Design the flux return path for the plunger magnet that trips a breaker pole on short circuit. At 630 A its coil peaks at 2,230 ampere-turns across a 3.7 mm air gap; the plunger is 5.4 mm thick.

Datum: x up from the pole's mid-height, y out from its back, z from its mid-plane. The magnet's axis is at y 39.6, z 0. The coil, 14.2 mm in diameter, fills x -19.1 to -7.4, and its two legs leave towards the back. On the axis a 7.6 mm nylon tube holds the plunger (x -24.5 to -16.2) and a fixed core (x -12.5 to -5.5). The tube's 9 mm collar bears on the frame at x -20.9.

Case ribs leave x -21.0 to -5.5 free, up to y 48.1, between walls at z ±7.6. Bare live copper lies at y 30.4 and, below y 34, at x -4.95. Dry cabinet, -5 to 40 °C; 200,000 yearly.

Flux has to get from the core back to the plunger round the outside of the coil. A U of 1 mm low-carbon steel does that, with one leg round the plunger and the other round the core. It is stamped, bent and zinc plated.

The open side faces the back. The frame can then be lowered over the finished coil, and the coil's legs come out without holes of their own. The tube goes through a 7.7 mm hole in each leg and locates the frame on the axis.

The frame is 14.8 mm wide, nearly the full room. At 630 A the gap sees at most 4π x 10⁻⁷ x 2,230 / 0.0037 = 0.76 T; it gets less, because the nylon tube leaves a further gap of over 1 mm between each leg and the steel inside it, and these take their share of the ampere-turns. Over the plunger's 22.9 mm² and the frame's 14.8 mm² that becomes at most about 1.2 T before leakage, which this steel carries without saturating.

The legs are 13.3 mm apart inside, 0.8 mm clear of the coil at each end. The nearest bare copper, above the upper leg, is 0.65 mm away.

The part in build123d (millimetres):

```python
"""Magnet frame."""

from build123d import *

CUT = Mode.SUBTRACT
POLE = 17.8
POLE_SKIN = 1.3
ROOM = POLE / 2 - POLE_SKIN
COIL_U = -17.5
COIL_V = 39.6
FRAME_T, FRAME_W, FRAME_BACK, FRAME_FRONT, FRAME_TOP = 1, 2 * ROOM - 0.4, -20.4, -6.1, 47.5
FRAME_PATH = [(FRAME_BACK, 33.5), (FRAME_BACK, FRAME_TOP), (FRAME_FRONT, FRAME_TOP), (FRAME_FRONT, 33.5)]
TUBE_D = 7.6
TUBE_L = 19


def strip(path, t, r, width, plane=Plane.XY):
    """Sheet bent along its middle line, with inside radius r."""
    with BuildPart() as sheet:
        with BuildSketch(plane):
            with BuildLine():
                FilletPolyline(*path, radius=r + t / 2)
            trace(line_width=t)
        extrude(amount=width / 2, both=True)
    return sheet.part


with BuildPart() as frame:
    add(strip(FRAME_PATH, FRAME_T, FRAME_T, FRAME_W))
    with Locations((COIL_U, COIL_V)):
        Cylinder(TUBE_D / 2 + 0.05, 2 * TUBE_L, rotation=(0, 90, 0), mode=CUT)

result = frame.part
```
